We need the cross wall at the front of a tracked robot's welded aluminium hull. It closes a space 380 mm wide and 220 mm high. Heights below are from the inner floor, widths from the centreline.

An actuator bracket bolts to the front with four M6 screws, at ±25 mm and at heights of 158 and 198. Its feet are 5 mm thick and the screws 14 mm long. The actuator pushes or pulls with up to 12 kN through a pivot 20 mm in front of the wall, along a line that dips by up to 35° from square. Its cable enters through an M12 × 1.5 gland on the centreline at height 15.

In front, two closed nose boxes span 34 to 190 mm on each side, including a 4 mm inner wall, and a hand must reach from them into the hull. Between the boxes the wall faces the weather, IP65. Two deck ribs are welded to the back, 130 to 140 mm out, from height 155 upward. Five a year.

This wall has to spread the actuator's force into the hull and still let a hand through. I cut it from 10 mm 5052 plate, which welds well to the rest of the hull and needs no tooling.

The thickness comes from the bracket. Its M6 screws reach 9 mm past the feet, so a 10 mm wall gives them one and a half diameters of thread with no nuts inside. A 12 kN pull at 35° puts about 4 kN on each of the two hardest-loaded screws.

The two hand openings are 90 mm wide and 109 mm high, centred 114 mm out. That leaves 138 mm of solid plate behind the bracket. They stop at height 145, which is 10 mm below the ribs, so the ribs land on full plate. Their corners have a 20 mm radius to keep cracks from starting. The gland hole is threaded in the wall.

CAD program (build123d, mm):

```python
"""Bulkhead. z runs up from the ground, with the inner floor at 109; x runs aft, with the wall's front at -140; y = 0 is the centreline."""

import math
from dataclasses import dataclass, field, replace
from build123d import *

PITCH = {3: 0.5, 4: 0.7, 5: 0.8, 6: 1.0, 8: 1.25, 10: 1.5}
CAP, BUTTON, SUNK, HEX, SET = "ISO4762", "ISO7380", "ISO10642", "ISO4017", "ISO4026"
SCREW_NAMES = {CAP: "Cap screw", BUTTON: "Button screw", SUNK: "Countersunk screw", HEX: "Hexagon bolt", SET: "Set screw"}
WAYS = {"+X": (1, 0, 0), "-X": (-1, 0, 0), "+Y": (0, 1, 0), "-Y": (0, -1, 0), "+Z": (0, 0, 1), "-Z": (0, 0, -1)}


def corners(u, v, about=(0, 0)):
    return [(about[0] + a * u, about[1] + b * v) for a in (1, -1) for b in (1, -1)]


def spot(axis, at, height):
    u, v = at
    return Vector({"X": (height, u, v), "Y": (u, height, v), "Z": (u, v, height)}[axis])


def facing(way, height=0, at=(0, 0), turn=0):
    """A place whose own z looks along way."""
    across = "+Y" if way[1] == "X" else "-X" if way == "+Y" else "+X"
    return Plane(spot(way[1], at, height), x_dir=WAYS[across], z_dir=WAYS[way]).location * Rot(0, 0, turn)


@dataclass
class Screws:
    """A set of like screws: their heads look along way and bear at seat, and they clamp the thickness grip."""
    kind: str
    d: int
    length: int
    way: str
    seat: float
    points: list
    grip: float
    strong: bool = False
    locked: bool = True
    frame: Location = field(default_factory=Location)

    def at(self, place):
        return replace(self, frame=place * self.frame)

    @property
    def places(self):
        return [self.frame * facing(self.way, self.seat, p) for p in self.points]

    @property
    def name(self):
        grade = " 12.9" if self.kind == CAP else " 10.9"
        return f"{SCREW_NAMES[self.kind]} M{self.d}x{self.length}" + grade * self.high_tensile + ", thread lock" * self.locked

    @property
    def high_tensile(self):
        """Such screws are coated with zinc flake; all others are stainless A2-70."""
        return self.strong or self.kind == CAP and self.d >= 8


GLAND_THREAD = 12
HULL_Y, SIDE_T, DECK_Z, DECK_T, FLOOR_Z, FLOOR_T, NOSE_T = 200, 10, 335, 6, 104, 5, 4
INSIDE_Y = HULL_Y - SIDE_T
BOW_X = -140
NOTCH_Y = 34
NOSE_Y = (INSIDE_Y + NOTCH_Y + NOSE_T) / 2
FRAME_T = 10
TURRET_BEAM_Z = 254
ACTUATOR_PIVOT = (-160, 287)
CLEVIS_SCREWS = Screws(CAP, 6, 14, "-X", BOW_X - 5, corners(25, 20, (0, ACTUATOR_PIVOT[1])), 5)
ACTUATOR_GLAND = facing("-X", BOW_X, (0, 124))  # for the actuator's cable, 15 mm above the inner floor


def outline(points):
    """A face from corners; a third number rounds that corner."""
    edges, ends = [], []
    for before, here, after in zip([points[-1], *points], points, [*points[1:], points[0]]):
        p = Vector(*here[:2])
        if len(here) < 3:
            ends.append((p, p))
            continue
        a, b = (Vector(*before[:2]) - p).normalized(), (Vector(*after[:2]) - p).normalized()
        half = math.acos(a.dot(b)) / 2
        leg = here[2] / math.tan(half)
        ends.append((p + a * leg, p + b * leg))
        edges.append(Edge.make_three_point_arc(p + a * leg, p + (a + b).normalized() * here[2] * (1 / math.sin(half) - 1), p + b * leg))
    edges += [Edge.make_line(a[1], b[0]) for a, b in zip(ends, [*ends[1:], ends[0]]) if (a[1] - b[0]).length > 1e-6]
    return upward(edges)


def upward(edges):
    face = Face(Wire.combine(edges, 1e-5)[0])
    return face if face.normal_at().Z > 0 else -face


def oblong(u0, u1, v0, v1, radius=0):
    return outline([(u, v, radius) if radius else (u, v) for u, v in ((u0, v0), (u1, v0), (u1, v1), (u0, v1))])


def pad(sketch, axis, start, end, mode=Mode.ADD):
    plane = {"X": Plane.YZ, "Y": Plane.XZ, "Z": Plane.XY}[axis]
    extrude(Pos(spot(axis, (0, 0), start)) * plane.location * sketch, end - start, dir=WAYS["+" + axis], mode=mode)


def pocket(sketch, axis, start, end):
    pad(sketch, axis, start, end, Mode.SUBTRACT)


def section(profile):
    """Half the section of a turned profile, with its chamfers."""
    points = []
    for before, here, after in zip([profile[-1], *profile], profile, [*profile[1:], profile[0]]):
        p = Vector(here[0], 0, here[1])
        points += [p + (Vector(q[0], 0, q[1]) - p).normalized() * here[2] for q in (before, after)] if len(here) > 2 else [p]
    return Face(Wire.make_polygon(points))


def sleeve(inner, outer, start, end, chamfer=0):
    """The profile of a plain ring or, with no bore, a plain pin."""
    edge = (chamfer,) if chamfer else ()
    return [(inner, start), (outer, start, *edge), (outer, end, *edge), (inner, end)]


def holes(profile, places):
    with Locations(*places):
        add(Solid.revolve(section(profile), 360, Axis.Z), mode=Mode.SUBTRACT)


def tapped(screws, through=0):
    """Tapped holes for a set of screws: through a wall of that thickness, or blind with room for the tap."""
    r, pitch, top = screws.d / 2, PITCH[screws.d], -screws.grip
    end = -screws.length - 2 * pitch
    blind = [(0, top), (r, top), (r, end), (r - pitch / 2, end), (r - pitch / 2, end - 2 * pitch), (0, end - 2 * pitch - 0.36 * (r - pitch / 2))]
    holes(sleeve(0, r, top - through, top) if through else blind, screws.places)


with BuildPart() as bulkhead:
    pad(oblong(-INSIDE_Y, INSIDE_Y, FLOOR_Z + FLOOR_T, DECK_Z - DECK_T), "X", BOW_X, BOW_X + FRAME_T)
    for y in (-NOSE_Y, NOSE_Y):
        pocket(oblong(y - 45, y + 45, 145, TURRET_BEAM_Z, 20), "X", BOW_X, BOW_X + FRAME_T)  # ways into the nose boxes
    tapped(CLEVIS_SCREWS, FRAME_T)
    holes(sleeve(0, GLAND_THREAD / 2, -FRAME_T, 0), [ACTUATOR_GLAND])

result = bulkhead.part
```
